- Leads air from a gripper's hub to a finger, and stops the pieces of the arm from turning round their bolt, whose axis is 13 mm away.
- Datum: floor of the hub's 8.1 mm bore, 6 mm deep. A 4 mm air hole goes on from there.
- Next come spacers with an 8.2 mm bore, up to 69 mm, and a rubber gasket with a 7.6 mm bore, up to 70.6 mm. An M5 bolt clamps the spacers to the hub, metal to metal; round the bolt they touch on rings of 5.5 to 9 mm diameter.
- The finger's cap follows. Its air chamber has an outlet that starts 15.8 mm inside the cap and must stay open.
- Air: 0.7 bar, or vacuum. No leaks between hub and cap.
- A finger may be pushed sideways with 20 N, 110 mm from the bolt's axis.
- 12,000 a year. Light, as it counts as payload.

One straight tube serves as pipe and key, so the air passes the spacers without a joint. It is 8 mm across with a 6 mm bore, wider than the 4 mm hole that feeds it, so it doesn't throttle the air.

As a key it takes 20 × 110 / 13 = 170 N from the cap. Across a section of 22 mm² that is about 8 MPa of shear, but the tube also bends: it stands out 12 mm from the last spacer, and 170 × 12 N mm on a section modulus of 34 mm³ makes 60 MPa. Drawn 6061-T6 tube, which yields at about 240 MPa, is ample for that, and light.

This holds only while the bolt clamps the spacers. It needs 4 kN: at a friction of 0.15 the rings round it then hold 0.15 × 4000 × 3.7 = 2200 N mm, as much as the push on the finger makes. With a loose bolt the tube would bend from the hub, over 75 mm, and at some 370 MPa it would stay bent.

The length is 81 mm. That puts 10.4 mm inside the cap, enough to hold it square, and ends more than 5 mm short of the outlet. The hub end is bonded into its bore, which seals it. At the cap the gasket seals, as its bore is 0.4 mm tighter than the tube. A 0.5 mm chamfer at the other end lets spacers, gasket and cap slide on without cutting the rubber.

The tube is parted and chamfered on a lathe, then anodised.

The model, in FreeCAD:

```python
"""Air tube."""

import FreeCAD as App
import Part
from FreeCAD import Vector

LEAD_IN = 0.5
SPACERS = (24, 24, 15)
ARM_GASKET_SQUEEZED = 1.6
AIR_TUBE_D, AIR_TUBE_BORE, AIR_TUBE_SEAT, AIR_TUBE_NOSE = 8, 6, 6, 10.4

AIR_TUBE_LENGTH = AIR_TUBE_SEAT + sum(SPACERS) + ARM_GASKET_SQUEEZED + AIR_TUBE_NOSE


def make_air_tube():
    """Bonded in the hub. It leads the air to the finger's cap without a joint, and keys spacers, gasket and cap"""
    tube = Part.makeCylinder(AIR_TUBE_D / 2, AIR_TUBE_LENGTH)
    top = [e for e in tube.Edges if abs(e.CenterOfMass.z - AIR_TUBE_LENGTH) < 0.001]
    tube = tube.makeChamfer(LEAD_IN, top)
    bore = Part.makeCylinder(AIR_TUBE_BORE / 2, AIR_TUBE_LENGTH + 2, Vector(0, 0, -1))
    return tube.cut(bore)


result = make_air_tube()
Part.show(result)
```
